- Links a drive wheel to the castor behind it on an indoor robot, so that both follow the floor. Swings 5° each way.
- Datum: floor under the axle; y rearward, z up.
- Pivot: 12 mm pin at y 60, z 52, in a fork 22.2 mm wide. Two flanged bushes, 14 mm outside, sleeve 8, flange 1.
- Wheel axle: 16 mm round with level flats 14 apart, centre z 82.5. A cap clamps it from above with M6 screws at y ±16.
- Castor: two M8 bolts at y 159.25 and 220.75, through its 2.5 mm plate and a 6 mm pad whose top is at z 106. Its swivel lies at y 190, 26 mm outboard, and its 75 mm wheel trails by 30 mm.
- Nose-up stop: carries a rubber buffer, 20 × 10 with M6 stud, that meets the chassis at z 100. Tail-up stop: fixed buffer at y 190, z 136.5.
- Chassis openings: the axle's cap rises into one at y ±29, and the tail through one from y 106 to 235.5, at least 26 mm wide.
- Loads: wheel 222 N, 46 mm outboard; castor 80 N, up to 56 mm outboard as it swivels; axle torque 12 N m.
- 120 a year.

The fork sets the thickness: 22.2 less two 1 mm flanges and 0.2 play leaves 20 mm. Outline, slot and bore then form one flat profile, which I mill from 6061-T6 plate; the threads follow in its edges. At 120 a year a casting tool isn't worth having. Two 6.6 mm holes screw the work down while its outline is cut.

Wheel and castor pull outboard with up to 222 × 0.046 + 80 × 0.056 = 14.7 N m. The bush centres are 12 mm apart, so each carries about 1.4 kN with the direct load, or 14 MPa, which is modest for a slow composite bush.

The axle drops into an open slot 16.2 mm wide. The nose ends 0.3 mm below the axle's upper flat, so the cap clamps the axle and not the nose. The tail is 18 mm deep, and M8 bolts 25 mm long find 16.5 mm of thread in it.

The buffer sits on a horn at y −46 with its seat at z 80. At 5° it rises 116 × sin 5° = 10 mm and meets the chassis.

CAD program (FreeCAD, mm):

```python
"""Rocker. The hub motor's axle lies in the slot of its nose, and the rear castor hangs under its tail. The origin is on the floor under the axle.."""

import math
import FreeCAD as App
import Part
from FreeCAD import Vector

CLEAR = {3: 3.4, 4: 4.5, 5: 5.5, 6: 6.6, 8: 9}  # clearance holes, ISO 273
PITCH = {3: 0.5, 4: 0.7, 5: 0.8, 6: 1, 8: 1.25}
TAP_DRILL = {3: 2.5, 4: 3.3, 5: 4.2, 6: 5, 8: 6.8}
LEAD_IN = 0.5  # chamfer on shaft ends and seats
CASTOR_H = 100
CASTOR_Y = 190
CASTOR_HOLES = (61.5, 51.5)
WHEEL_D = 165
AXLE_D = 16
AXLE_FLATS = 14
ROCKER_T = 20
ROCKER_RANGE = 5
PIN_Y = 60
PIN_Z = 52
PIN_D = 12
BOSS_R = 17
ROCKER_FILLET = 7
CLAMP_HOLES = [(32, 68), (CASTOR_Y, 115)]  # y and z; they hold the rocker while it is milled
CASTOR_PLATE, CASTOR_PAD_T, TAIL_H = (CASTOR_HOLES[0] + 15.5, CASTOR_HOLES[1] + 15.5), 6, 18
BUFFER_D = 20
BUFFER_H = 10
HORN_Y = -46
CAP_PITCH = 32
CAP_GAP = 0.3
CAP_TAP = 18
AXLE_SLOT, AXLE_SLOT_R = AXLE_D + 0.2, 4


def sin(degrees):
    return math.sin(math.radians(degrees))


def cos(degrees):
    return math.cos(math.radians(degrees))


def above(z, *points):
    return [Vector(x, y, z) for x, y in points]


def opposite(places):
    """The same places on the rocker's other face; x is 0 in the middle of its thickness."""
    return [Vector(-p.x, p.y, p.z) for p in places]


def both_sides(places):
    return places + opposite(places)


def edges_across(shape):
    return [e for e in shape.Edges if e.BoundBox.XLength > ROCKER_T / 2]


def hole_across(diameter, y, z):
    return Part.makeCylinder(diameter / 2, ROCKER_T, Vector(-ROCKER_T / 2, y, z), Vector(1, 0, 0))


def drill(shape, diameter, places, depth):
    for place in places:
        shape = shape.cut(Part.makeCylinder(diameter / 2, 2 * depth, place - Vector(0, 0, depth)))
    return shape


def blind_thread(shape, thread, depth, places):
    """The tapping drill goes four pitches deeper than the thread."""
    shape = drill(shape, thread, places, depth)
    return drill(shape, TAP_DRILL[thread], places, depth + 4 * PITCH[thread])


NOSE_Z, TAIL_Z = (WHEEL_D + AXLE_FLATS) / 2 - CAP_GAP, CASTOR_H + CASTOR_PAD_T
HORN_Z = round(PIN_Z + (CASTOR_H - PIN_Z - (PIN_Y - HORN_Y + BUFFER_D / 2) * sin(ROCKER_RANGE)) / cos(ROCKER_RANGE) - BUFFER_H, 1)
HORN_FOOT = 64
CAP_SCREWS, TAIL_BOLTS = ([(0, middle + side * pitch / 2) for side in (-1, 1)] for middle, pitch in ((0, CAP_PITCH), (CASTOR_Y, CASTOR_HOLES[0])))
BUSH_SEAT = PIN_D + 2


def rocker_blank():
    """Horn, nose, boss and tail, as y and z. The rising part clears the castor as it swivels."""
    tip, end, foot, back = HORN_Y - BUFFER_D / 2 - 1, CASTOR_Y + CASTOR_PLATE[0] / 2, PIN_Z - BOSS_R, PIN_Z + BOSS_R + 5
    points = [(tip, HORN_Z), (tip, HORN_FOOT), (14, HORN_FOOT), (PIN_Y - 12, foot), (PIN_Y + 24, foot), (146, TAIL_Z), (end, TAIL_Z), (end, TAIL_Z + TAIL_H),
              (140, TAIL_Z + TAIL_H), (98, back), (PIN_Y - 20, back), (25, NOSE_Z), (-24, NOSE_Z), (tip + BUFFER_D + 4, HORN_Z)]
    outline = Part.makePolygon([Vector(-ROCKER_T / 2, y, z) for y, z in points + points[:1]])
    blank = Part.Face(outline).extrude(Vector(ROCKER_T, 0, 0))
    blank = blank.makeFillet(ROCKER_FILLET, [e for e in edges_across(blank) if tip + 1 < e.CenterOfMass.y < end - 1])
    return blank.makeFillet(1, [e for e in edges_across(blank) if not tip + 0.1 < e.CenterOfMass.y < end - 0.1])


rocker = rocker_blank()

slot = Part.makeBox(ROCKER_T, AXLE_SLOT, 2 * AXLE_FLATS, Vector(-ROCKER_T / 2, -AXLE_SLOT / 2, (WHEEL_D + AXLE_FLATS) / 2 - AXLE_FLATS))
rocker = rocker.cut(slot.makeFillet(AXLE_SLOT_R, edges_across(slot)))

for y, z in CLAMP_HOLES:
    rocker = rocker.cut(hole_across(CLEAR[6], y, z))

rocker = rocker.cut(hole_across(BUSH_SEAT, PIN_Y, PIN_Z))  # H7 for the bushes
for place in both_sides([Vector(ROCKER_T / 2, PIN_Y, PIN_Z)]):
    rocker = rocker.cut(Part.makeCone(BUSH_SEAT / 2 + LEAD_IN, BUSH_SEAT / 2, LEAD_IN, place, Vector(-place.x, 0, 0)))

rocker = blind_thread(rocker, 6, CAP_TAP, above(NOSE_Z, *CAP_SCREWS))
rocker = drill(rocker, 6, above(HORN_Z, (0, HORN_Y)), HORN_Z - HORN_FOOT + 1)
rocker = drill(rocker, 8, above(TAIL_Z, *TAIL_BOLTS), TAIL_H + 1)

result = rocker
Part.show(result)
```
